- Turns with a hollow motor shaft and moves a lead screw that cannot turn.
- Screw: 3/8-16 Acme, class 2G, right-handed, greased steel. It enters from either end.
- Datum: the front face of the front bearing's inner ring, which this part clamps. The ring is 15 mm inside and 17.9 outside; its shields start at 18.3 and must not be touched.
- Shaft: begins 0.3 mm behind the datum, tapped 1/2-28 UNEF for 17 mm.
- In front, a fixed bore of 21.6 mm surrounds it. The machine's mounting plate may begin 2.6 mm ahead of the datum.
- Thrust 150 N either way at up to 600 rpm.
- Tightened to 3 N m from the front, and replaceable when worn.
- 10,000 a year.

A greased steel screw that slides under load wants a bearing bronze, so I turn the nut from phosphor bronze. Both threads are cut in one chucking, and the screw then runs true to the rotor.

The nut is 17.7 mm long and gives about ten full turns of thread. Each bears on some 21 mm², so 150 N makes 0.7 MPa. A 120 degree countersink at each end leads the screw in.

The head is 20 mm across and 2.2 mm thick. It stays 0.8 mm clear of the fixed bore and 0.4 mm behind the mounting plate. A step 0.3 mm high and 17.4 mm across presses on the inner ring alone and keeps the head off the shields. Two 2.5 mm holes take a pin spanner, which needs no room round the head.

Next to the head the shank is relieved to 11.5 mm. Tightening pulls about 3/(0.2 x 0.0127) = 1.2 kN, which gives 44 MPa in the 27 mm² left outside the Acme root.

The model, in build123d:

```python
"""Drive nut. The face that clamps the bearing's inner ring is z = 0."""

import math
from build123d import *

LEAD_IN = 0.3
SHOULDER_D = 17.4
ACME_LEAD = 25.4 / 16
ACME_ANGLE = 29
ACME_BORE_D = 8
ACME_ROOT_D = 9.9
ACME_ROOT_W = 0.55
ACME_SINK_D = 10.2  # 120 degree lead-in for the screw
NUT_THREAD_D = 12.7
NUT_SHANK_L = 15.5
NUT_RELIEF_D = 11.5
NUT_RELIEF_L = 2
NUT_HEAD_D = 20
NUT_HEAD_T = 2.2
NUT_PIN_D = 2.5  # holes for a pin spanner
NUT_PIN_R = 7.8


def lean(height, angle):
    return height * math.tan(math.radians(angle))


def rounded(points, plane=Plane.XY):
    """A polygon from (x, y) and (x, y, corner radius)."""
    with BuildSketch(plane) as sketch:
        Polygon(*[p[:2] for p in points], align=None)
        for x, y, radius in (p for p in points if len(p) == 3):
            fillet(sketch.vertices().sort_by_distance((x, y, 0))[0], radius)
    return sketch.sketch


def section(points):
    """Half section through the axis, from (radius, height) and (radius, height, corner radius)."""
    return rounded(points, Plane.XZ)


bore, root, head, thread, relief = ACME_BORE_D / 2, ACME_ROOT_D / 2, NUT_HEAD_D / 2, NUT_THREAD_D / 2, NUT_RELIEF_D / 2
start, flare = -NUT_HEAD_T - ACME_LEAD, lean(root - bore + 0.5, ACME_ANGLE / 2)
mouth, sink = ACME_SINK_D / 2, lean((ACME_SINK_D - ACME_BORE_D) / 2, 30)
with BuildPart(mode=Mode.PRIVATE) as turn:
    sweep(section([(bore - 0.5, -ACME_ROOT_W / 2 - flare), (root, -ACME_ROOT_W / 2), (root, ACME_ROOT_W / 2), (bore - 0.5, ACME_ROOT_W / 2 + flare)]),
          Edge.make_helix(ACME_LEAD, ACME_LEAD, root), is_frenet=True)
with BuildPart() as nut:
    revolve(section([(bore, sink - NUT_HEAD_T), (mouth, -NUT_HEAD_T), (head - LEAD_IN, -NUT_HEAD_T), (head, LEAD_IN - NUT_HEAD_T), (head, -LEAD_IN), (SHOULDER_D / 2, -LEAD_IN), (SHOULDER_D / 2, 0),
                     (relief, 0), (relief, NUT_RELIEF_L), (thread, NUT_RELIEF_L), (thread, NUT_SHANK_L - (thread - relief)), (relief, NUT_SHANK_L),
                     (mouth, NUT_SHANK_L), (bore, NUT_SHANK_L - sink)]), Axis.Z)
    for k in range(math.ceil((NUT_SHANK_L - start) / ACME_LEAD) + 1):
        with Locations((0, 0, start + k * ACME_LEAD)):
            add(turn.part, mode=Mode.SUBTRACT)
    with PolarLocations(NUT_PIN_R, 2):
        Hole(NUT_PIN_D / 2)

result = nut.part
```
